Our reel's drum holds a power spring inside and winds 1.5 mm steel rope outside. Heights are from its back face.

Travel is 2 m; one turn must stay on. The outlet lies at height 27.1. The rope pulls with up to 68 N; its end has a flat brass stop, 7.1 x 2.3 x 7, which must hold 490 N. Ribs in the case stand at radius 52.1, its front wall, open within radius 13, at 38.9.

The spring, 0.6 x 34 strip 5.95 m long, unwinds from a 16 mm shaft. Its outer end, a hook bent 150° on a 1.2 mm centre-line radius, must rock about 21°. A moulded lid of radius 48.6, 1.6 thick, shuts the back for good and carries that end.

In front, an 11 mm steel journal carries it and an 18 mm washer bears at 39.4. Two mould slides at most; 20,000 a year.

Acetal runs on the steel journal without a bush and can be welded to the lid. The barrel is 100 mm across, so the rope winds at radius 50.75 and 2 m takes 6.3 turns. The groove has eight, at 1.8 mm pitch, in a single layer. The turns used lie at heights 21.4 to 32.7, evenly about the outlet.

Inside, a room of about 47.25 mm radius leaves a wall of 2.45 to 2.75 mm. The strip fills 3570 of 6810 mm², about half, which leaves it room to unwind.

The hook sits in a slit with a rounded edge, on which it rocks. It fills the slit, so the wound rope's squeeze passes through it: 68 / (1.8 x 2.5) = 15 MPa in the wall.

The rope draws its stop into a pocket in a thickened pad: 490 N / 12 mm² = 41 MPa. Two slides form groove and pocket; the core forms the spring's room and meets them in the slit.

The model, in build123d:

```python
"""Drum. The spring lies inside the barrel, the rope in a helical groove on it.

Heights in this program are from the back of the case; the drum's own back face lies at 2.9.
"""

from math import radians, sin, sqrt, tan
from build123d import *

WALL = 2.5
CORE_DRAFT = 0.6
PLAY = 0.2
THRUST_Z = 2.4
BACK_WASHER, FRONT_WASHER = (8, 14, 0.5), (12, 18, 0.5)
LID_Z = THRUST_Z + BACK_WASHER[2]
LID_TOP, WEB_Z, DRUM_TOP, HUB_TOP = 4.5, 39.1, 40.9, 42.3
LID_R = 48.6
CAVITY_R, CAVITY_MOUTH_R, BARREL_R, FLANGE_R = 47.25, 47.55, 50, 51.4
FLANGE_Z, FLANGE_T = 8.5, 1.8
RIDGE_H, RIDGE_ROOT, RIDGE_TIP, RIDGE_GAP = 0.55, 0.75, 0.3, 2
ANCHOR_R, ANCHOR_Z, ANCHOR_WALL, ANCHOR_FLAT, ANCHOR_FROM, ANCHOR_TO = 49, 16.4, 1.5, 0.45, 85, 102
ROPE_D = 1.5
ROPE_PITCH = 1.8
ROPE_Z = 21.2
ROPE_TURNS = 8
ROPE_R, ROPE_START, LEAD_ANGLE = BARREL_R + ROPE_D / 2, 160, 20
STOP_W, STOP_T, STOP_L = 7.1, 2.3, 7
STRIP_T = 0.6
HOOK_BEND = 1.2
HOOK_LEG = 0.6
SLIT_PLAY, SLIT_LEAD, SLIT_MOUTH = 0.05, 3, (-5, 2.5)  # the hook's play in the drum's slit, its lead-in, and the span under the back flange
PACK_PITCH = 0.7
PACK_R = CAVITY_R - PACK_PITCH / 2
PIVOT_R = PACK_R + HOOK_BEND
JOURNAL_D = 11
LEAD_RUN = (ROPE_R - ANCHOR_R) / tan(radians(LEAD_ANGLE / 2))
LEAD_R = ROPE_R - LEAD_RUN / sin(radians(LEAD_ANGLE))


def section(*corners, plane=Plane.XZ):
    """A closed outline through (u, v) corners; a third number rounds that corner."""
    with BuildSketch(plane) as outline:
        Polygon(*[c[:2] for c in corners], align=None)
        for u, v, r in (c for c in corners if len(c) == 3):
            fillet(outline.vertices().sort_by_distance((u, v))[0], r)
    return outline.sketch


def spring_slit():
    """The spring's hook rocks on the round edge of this slit and fills it, so that the rope's squeeze on the barrel passes through the hook."""
    edge_r, face_y = HOOK_BEND - STRIP_T / 2 - SLIT_PLAY, HOOK_BEND + STRIP_T / 2
    inside, tongue_r, flange_top = CAVITY_R - 1, PIVOT_R + edge_r, FLANGE_Z + FLANGE_T
    with BuildPart() as slit:
        for bottom, top, outside, back, ahead in ((LID_Z, flange_top, BARREL_R + 0.1, *SLIT_MOUTH), (flange_top, WEB_Z, FLANGE_R, -HOOK_LEG - 2 * PLAY, face_y)):
            with BuildSketch(Plane.XY.offset(bottom)):
                Polygon((inside, 0), (tongue_r, 0), (tongue_r, back), (outside, back), (outside, ahead), (inside, ahead), align=None)
                with Locations((PIVOT_R, 0)):
                    Circle(edge_r, mode=Mode.SUBTRACT)
            extrude(amount=top - bottom)
        extrude(section((face_y, flange_top), (SLIT_MOUTH[1], flange_top), (face_y, flange_top + SLIT_LEAD), plane=Plane.YZ.offset(inside)), FLANGE_R - inside)
    return slit.part


bore_r, hub_r = (JOURNAL_D + PLAY) / 2, FRONT_WASHER[1] / 2 - 0.5
pad, floor = (STOP_W + PLAY) / 2 + ANCHOR_WALL, ROPE_D / 2 + 0.05
with BuildPart() as drum:
    revolve(section((LID_R, LID_Z), (BARREL_R, LID_Z), (BARREL_R, FLANGE_Z), (FLANGE_R, FLANGE_Z + 0.2), (FLANGE_R, FLANGE_Z + FLANGE_T - 0.2),
                    (BARREL_R, FLANGE_Z + FLANGE_T), (BARREL_R, WEB_Z + 0.6), (FLANGE_R, WEB_Z + 0.8), (FLANGE_R, DRUM_TOP), (hub_r + 0.3, DRUM_TOP),
                    (hub_r, HUB_TOP), (bore_r, HUB_TOP), (bore_r, WEB_Z), (CAVITY_R, WEB_Z, 0.3), (CAVITY_MOUTH_R, LID_TOP), (LID_R, LID_TOP)), Axis.Z)
    flank = [(BARREL_R - RIDGE_H, RIDGE_ROOT - RIDGE_TIP / 2), (BARREL_R + RIDGE_H, RIDGE_TIP / 2)]
    with BuildLine(mode=Mode.PRIVATE) as turn:  # each turn of the ridge ends at the spring's slit
        Helix(ROPE_PITCH, ROPE_PITCH * (360 - RIDGE_GAP) / 360, BARREL_R)
    ridge = sweep(section(*flank, *[(r, -z) for r, z in flank[::-1]]), turn.wire(), is_frenet=True, mode=Mode.PRIVATE)
    with Locations([Pos(Z=ROPE_Z + ROPE_PITCH * (k + 0.5 + (RIDGE_GAP / 2 - ROPE_START) / 360)) * Rot(Z=RIDGE_GAP / 2) for k in range(ROPE_TURNS + 1)]):
        add(ridge)

    # anchor: a pad outside and a flat inside make room for a pocket, into which the rope draws its stop
    revolve(section((BARREL_R - 1, ANCHOR_Z - pad - 0.3), (FLANGE_R, ANCHOR_Z - pad), (FLANGE_R, ANCHOR_Z + pad), (BARREL_R - 1, ANCHOR_Z + pad + 0.3),
                    plane=Plane.XZ.rotated((0, 0, ANCHOR_FROM))), Axis.Z, ANCHOR_TO - ANCHOR_FROM)
    extrude(section((CAVITY_MOUTH_R - ANCHOR_FLAT, LID_TOP), (CAVITY_MOUTH_R + 0.5, LID_TOP), (CAVITY_MOUTH_R + 0.5, WEB_Z), (CAVITY_R - ANCHOR_FLAT, WEB_Z),
                    plane=Plane.YZ), STOP_L + 2, both=True)
    with BuildSketch(Plane.YZ.offset(-STOP_L / 2)):
        with Locations((ANCHOR_R, ANCHOR_Z)):
            RectangleRounded(STOP_T + 0.1, STOP_W + PLAY, 0.8)
    extrude(amount=3 * STOP_L, taper=-CORE_DRAFT, mode=Mode.SUBTRACT)
    with BuildSketch(Plane.XY.offset(ANCHOR_Z)):
        with Locations((0, ANCHOR_R - floor)):
            Rectangle(LEAD_RUN, 2 * WALL, align=(Align.MAX, Align.MIN))
        with Locations((-LEAD_RUN, ANCHOR_R)):
            Rectangle(LEAD_RUN, 4 * WALL, align=(Align.MAX, Align.CENTER))
        with Locations((-LEAD_RUN, ANCHOR_R - LEAD_R)):
            Circle(LEAD_R - floor, mode=Mode.SUBTRACT)
    extrude(amount=floor, both=True, mode=Mode.SUBTRACT)

    # a flat stiffens the slit's far edge and leads the next coil over the hook
    extrude(section((CAVITY_MOUTH_R - STRIP_T, LID_TOP), (CAVITY_MOUTH_R + 0.5, LID_TOP), (CAVITY_MOUTH_R + 0.5, WEB_Z), (CAVITY_R - STRIP_T, WEB_Z),
                    plane=Plane.XZ.offset(-HOOK_BEND)), sqrt(2 * CAVITY_R * STRIP_T), dir=(0, 1, 0))
    add(spring_slit(), mode=Mode.SUBTRACT)  # the back flange bridges it

result = drum.part
```
